One shape of seal, 20,000 a year, is wanted for two joints of a motor's terminal box, under its floor and under its lid, both to IP54 against coolant splashes. All sizes count from the box's centre: the floor joint lies between a motor pad, 79 mm square outside with 5 mm corners and 71 mm inside, and a floor with 6.4 mm recesses at (±34, ±34) mm, while screw bosses inside the pad reach out to 36.2 mm, and to 27.7 mm along the sides, and hold the gap at 0.8 mm. In the lid joint the rims are 80 mm square round a 74 mm opening, the box's corner posts reach in to 29.5 mm, 3.5 mm screws pass at (±34, ±34) mm, and the gap is again to be 0.8 mm, though no stop holds it there.

Both joints are nearly the same size and have the same 0.8 mm gap, so one flat piece can serve them. It is cut with a steel-rule die from 1 mm NBR sheet, a rubber that stands oily coolant. Squeezed to 0.8 mm, it gives up 20% of its thickness. Under the floor the bosses stop it there. Under the lid only the screws' torque does, so that torque is set on the first boxes to leave 0.8 mm at the corners.

- **Outline:** 79 mm square with 5 mm corners, as the motor pad.
- **Rim:** 3 mm wide. Its inner edge, at 36.5 mm, clears the screw bosses by 0.3 mm. On the lid's rim it seals over 39.5 − 37 = 2.5 mm.
- **Corners:** they widen inward to 28.5 mm, which covers the corner posts and stays 0.8 mm clear of the bosses.
- **Holes:** four of 4 mm pass the lid's screws, with at least 3.5 mm of rubber round each. Under the floor they stay empty. There the recesses end at 37.2 mm, and 2.3 mm of rubber still seals outside them.

CAD program (build123d, mm):

```python
"""Box gasket."""

from build123d import *

BOX_W = 80
BOX_R = 5
LID_SCREWS = [(x, y) for x in (-34, 34) for y in (-34, 34)]
GASKET_W = 3
UP = (Align.CENTER, Align.CENTER, Align.MIN)


def rod(d, z0, z1, mode=Mode.ADD, at=((0, 0),)):
    """Cylinders from z0 up to z1."""
    with Locations([(x, y, z0) for x, y in at]):
        return Cylinder(d / 2, z1 - z0, align=UP, mode=mode)


def drilled(d, z0, z1, at=((0, 0),)):
    rod(d, z0, z1, Mode.SUBTRACT, at)


def gasket_face():
    with BuildSketch() as gasket:
        Rectangle(BOX_W - 1 - 2 * GASKET_W, BOX_W - 1 - 2 * GASKET_W)
        with GridLocations(BOX_W, BOX_W, 2, 2):
            RectangleRounded(23, 23, 5, mode=Mode.SUBTRACT)
    return gasket.sketch


with BuildPart() as gasket:
    with BuildSketch():
        RectangleRounded(BOX_W - 1, BOX_W - 1, BOX_R)
        add(gasket_face(), mode=Mode.SUBTRACT)
    extrude(amount=1)
    drilled(4, 0, 1, LID_SCREWS)

result = gasket.part
```
